A belt drives the strain-wave reducer of a robot's wrist through this short shaft, at up to 4,270 rpm. Distances are from the reducer's output face toward the pulley.

- Bearing 686 (6 × 13 × 3.5): 4 to 7.5 mm. A fixed plug ends at 3.8.
- Wave generator: bore 8 with a 3 mm keyway from 10 to 17 mm; its floor at 10 has a 6.1 mm hole. A loose ring fills the 0.5 mm between it and the 686.
- Bearing 688 (8 × 16 × 5): 18.2 to 23.2 mm.
- Lip seal for 8 mm: 23.5 to 26.5 mm.
- Pulley: bore 8 with a 3 mm keyway, 27 to 33.5 mm, two set screws. A cover begins at 36.

Both bearings have clearance of 8 to 13 µm and must keep some of it. Their outer rings slide between two fixed shoulders, so the shaft has to hold the parts endwise. Peak torque is 0.29 N m, belt pull 20 N. We build 4,000 arms a year, with one in each.

Strength isn't the question here: 0.29 N m in an 8 mm shaft gives 3 MPa. Fits and wear are. I take 42CrMo4, turn it in a collet, mill two keyseats and then grind the diameters. The fine surface also suits the lip seal.

The journals are held to 6.001–6.006 and 8.002–8.007 mm. That is a light press which still leaves the small bearings running clearance; a heavier one would preload them.

From the pulley end, 8 mm runs for 15.8 mm under pulley, seal and 688. A collar of 10 mm, only 1 mm long, backs the 688 on one side and faces the wave generator on the other. Then come 7.2 mm of seat at 8 mm and 6 mm of journal at 6 mm. The wave generator is shut in between the shaft's step and the pressed 686, so no end screw is needed. Both keyseats take a 3 × 3 × 6 key. Overall length is 30 mm.

The part in build123d (millimetres):

```python
"""Wrist pulley shaft."""

from dataclasses import dataclass
from math import cos, pi, radians, sin
from build123d import *

WAYS = {"+X": Vector(1, 0, 0), "-X": Vector(-1, 0, 0), "+Y": Vector(0, 1, 0), "-Y": Vector(0, -1, 0), "+Z": Vector(0, 0, 1), "-Z": Vector(0, 0, -1)}
PITCH = {3: 0.5, 4: 0.7, 5: 0.8, 6: 1, 8: 1.25, 10: 1.5}


def on(way, level, a=0, b=0):
    """The plane that faces `way` at `level`, with its origin at the two other coordinates."""
    origin = {"X": (level, a, b), "Y": (a, level, b), "Z": (a, b, level)}[way[1]]
    return Plane(origin, x_dir=(0, 1, 0) if way[1] == "X" else (1, 0, 0), z_dir=WAYS[way])


def polar(r, angle, centre=(0, 0)):
    return centre[0] + r * cos(radians(angle)), centre[1] + r * sin(radians(angle))


def circle_of(d, count, start=0, centre=(0, 0)):
    return [polar(d / 2, start + 360 * k / count, centre) for k in range(count)]


def stepped(steps, edge, inside=False):
    """The (radius, z) corners of turned steps, with every outer corner chamfered."""
    sign, points = -1 if inside else 1, []
    for k, (d, low, high) in enumerate(steps):
        proud = [d > 0 and (not 0 <= j < len(steps) or sign * (d - steps[j][0]) > 0) for j in (k - 1, k + 1)]
        points += [(d / 2 - sign * edge, low), (d / 2, low + edge)] if proud[0] else [(d / 2, low)]
        points += [(d / 2, high - edge), (d / 2 - sign * edge, high)] if proud[1] else [(d / 2, high)]
    return points


@dataclass
class Holes:
    """A pattern of like holes in the face that looks `way` at `level`."""
    way: str
    level: float
    at: list
    d: float
    depth: float
    kind: str = "drill"  # drill, tap, ream or spot (flat bottom)
    blind: bool = False
    counterbore: tuple = None
    countersink: float = 0
    tilt: float = 0  # of the whole pattern about x

    @property
    def drill_d(self):
        return round({"tap": self.d - PITCH.get(self.d, 0), "ream": self.d - 0.2}.get(self.kind, self.d), 2)

    @property
    def drill_depth(self):
        return self.depth + self.blind * {"tap": 2.5 * PITCH.get(self.d, 0), "ream": 1}.get(self.kind, 0)

    def places(self, lift=0):
        return [Rot(self.tilt, 0, 0) * on(self.way, self.level, *p).offset(lift).location for p in self.at]


@dataclass
class Key:
    """A parallel key to DIN 6885 A, with the depths of its seat in the shaft and of its way in the hub."""
    size: float
    long: float
    seat: float
    way: float

    @property
    def name(self):
        return f"Key {self.size}x{self.size}x{self.long}"

    def floor(self, shaft_d, tip):
        """The plane of its seat on a shaft along z that ends at `tip`."""
        return Plane((shaft_d / 2 - self.seat, 0, tip - KEY_END - self.long / 2), x_dir=(0, 0, 1), z_dir=(1, 0, 0))


@dataclass
class Belt:
    """An HTD 3M stage of 1:1 with keyed pulleys."""
    length: float
    teeth: int
    wide: float
    key: Key
    recess: tuple = None  # in the driven pulley: diameter, depth

    @property
    def centres(self):
        return (self.length - self.teeth * BELT_PITCH) / 2

    @property
    def pulley_d(self):
        return round(self.teeth * BELT_PITCH / pi - 0.76, 1)

    @property
    def pulley_w(self):
        return self.wide + 3


@dataclass
class Turned:
    """Steps (diameter, from z, to z) outside and inside; outer corners are chamfered by `edge`."""
    outside: list
    inside: list = ()
    edge: float = 0.5


@dataclass
class Reducer:
    """A strain-wave unit with its crossed roller bearing: output face on z = 0, input toward -z."""
    flange_d: float
    body_d: float
    out_d: float
    pilot_d: float
    cam_d: float
    step: float
    front: float
    back: float
    length: float
    out_t: float
    hub: tuple  # wave generator's hub: diameter, from, to, and the floor of its bore, on which the shaft's end bears
    bolts: tuple  # thread, circle, count, first angle
    out_bolts: tuple
    cord: float  # O-ring round the input pilot
    pin: tuple  # dowel in the output: diameter, length, depth of its hole, place
    centre: float = 0  # H7 bore through the output

    @property
    def bolt_at(self):
        return circle_of(*self.bolts[1:])

    @property
    def out_at(self):
        return circle_of(*self.out_bolts[1:])

    def pin_hole(self, way, level, depth, blind=False):
        """The hole by which the output's dowel clocks a link."""
        return Holes(way, level, [self.pin[3]], self.pin[0], depth, "ream", blind)


@dataclass
class Motor:
    """An AC servo motor with brake and encoder: flange face on z = 0, shaft toward +z."""
    model: str
    frame: float
    stator: float
    brake: float
    encoder: float
    pilot: tuple
    shaft: tuple
    flange_t: float
    bolts: tuple
    outlet: str
    key: Key
    power_rearward: bool = False

    @property
    def length(self):
        return self.stator + self.brake + self.encoder

    @property
    def bolt_at(self):
        return circle_of(*self.bolts[1:])


LIGHT = {6: 6.003, 8: 8.004}
END_FLOAT = 0.2  # of a pulley shaft between the shoulders of its two bearings
SIZE_14 = Reducer(70, 54, 36, 52, 36, 2, 8, 16, 18, 7, (18, 8, 12.5, 10), (3, 62, 12, 0), (3, 28, 12, 15), 1, (3, 6, 3.7, (10, 0)), 13)
KEY_3 = Key(3, 6, 1.8, 1.4)
KEY_END = 1
FRAME_40 = dict(frame=40, encoder=16, pilot=(30, 2.5), flange_t=5, bolts=(4, 46, 2, 45))
MOTOR_100 = Motor("Panasonic MINAS A6 MHMF012L1", stator=51.5, brake=33.9, shaft=(8, 14), outlet="front", key=KEY_3, **FRAME_40)
MOTOR_50 = Motor("Panasonic MINAS A6 MHMF5AZL1", stator=37.5, brake=MOTOR_100.brake, shaft=(8, 18), outlet="tail", key=KEY_3, **FRAME_40)
B686 = (6, 13, 3.5)
B688 = (8, 16, 5)
BELT_PITCH = 3
WRIST_BELT = Belt(270, 30, 6, KEY_3, (21, 2.5))
FORK_HALF = 44
BEND_X = -28  # output face of reducer 5
CAP_BEARING_Z = -SIZE_14.length - 0.2 - B688[2]
CAM_SEAT_D, COLLAR_D = 8, 10
PLUG_T = 3.8
FAR_BEARING_Z = -PLUG_T - END_FLOAT - B686[2]


def pulley_shaft(reducer, collar, tip):
    """From the pulley's end: the journal of the 688, its collar, the wave generator's seat, and the journal of the 686."""
    seat, floor = 0.8 - reducer.length, -reducer.hub[3]
    return Turned([(LIGHT[B688[0]], tip, collar), (COLLAR_D, collar, seat), (CAM_SEAT_D, seat, floor), (LIGHT[B686[0]], floor, FAR_BEARING_Z + B686[2])], edge=0.2)


WRIST_SHAFT = pulley_shaft(SIZE_14, CAP_BEARING_Z + B688[2], -FORK_HALF - MOTOR_50.shaft[1] - BEND_X)


def outline(plane, points):
    """A polygon; a third number at a corner is its radius."""
    with BuildSketch(plane) as sketch:
        with BuildLine():
            Polyline([p[:2] for p in points], close=True)
        make_face()
        for a, b, r in (p for p in points if len(p) == 3):
            fillet(sketch.vertices().sort_by_distance((a, b, 0))[0], r)
    return sketch.sketch


def spin(points, plane=Plane.XY, mode=Mode.ADD):
    """Revolves (radius, height) corners about a plane's normal."""
    half = Plane(plane.origin, x_dir=plane.x_dir, z_dir=-plane.y_dir)
    revolve(outline(half, points), Axis(plane.origin, plane.z_dir), mode=mode)


def turn(piece):
    outside = stepped(piece.outside, piece.edge)
    inside = stepped(piece.inside, piece.edge, True) or [(0, outside[0][1]), (0, outside[-1][1])]
    spin(outside + inside[::-1])


def key_outline(plane, key):
    with BuildSketch(plane) as sketch:
        SlotOverall(key.long, key.size)
    return sketch.sketch


def cut(sketch, amount, **how):
    extrude(sketch, amount, mode=Mode.SUBTRACT, **how)


def keyseats(shaft, key):
    """The floors of the keys of wave generator and pulley."""
    return key.floor(CAM_SEAT_D, shaft.outside[2][2]), key.floor(B688[0], shaft.outside[0][1] + 2 * KEY_END + key.long)


def way(place, direction=(0, 0, 1)):
    return [round(v, 4) + 0.0 for v in (place * Pos(direction)).position - place.position]


shaft = WRIST_SHAFT
key = WRIST_BELT.key

with BuildPart() as part:
    turn(shaft)
    for floor in keyseats(shaft, key):
        cut(key_outline(floor, key), key.size)

result = part.part
```
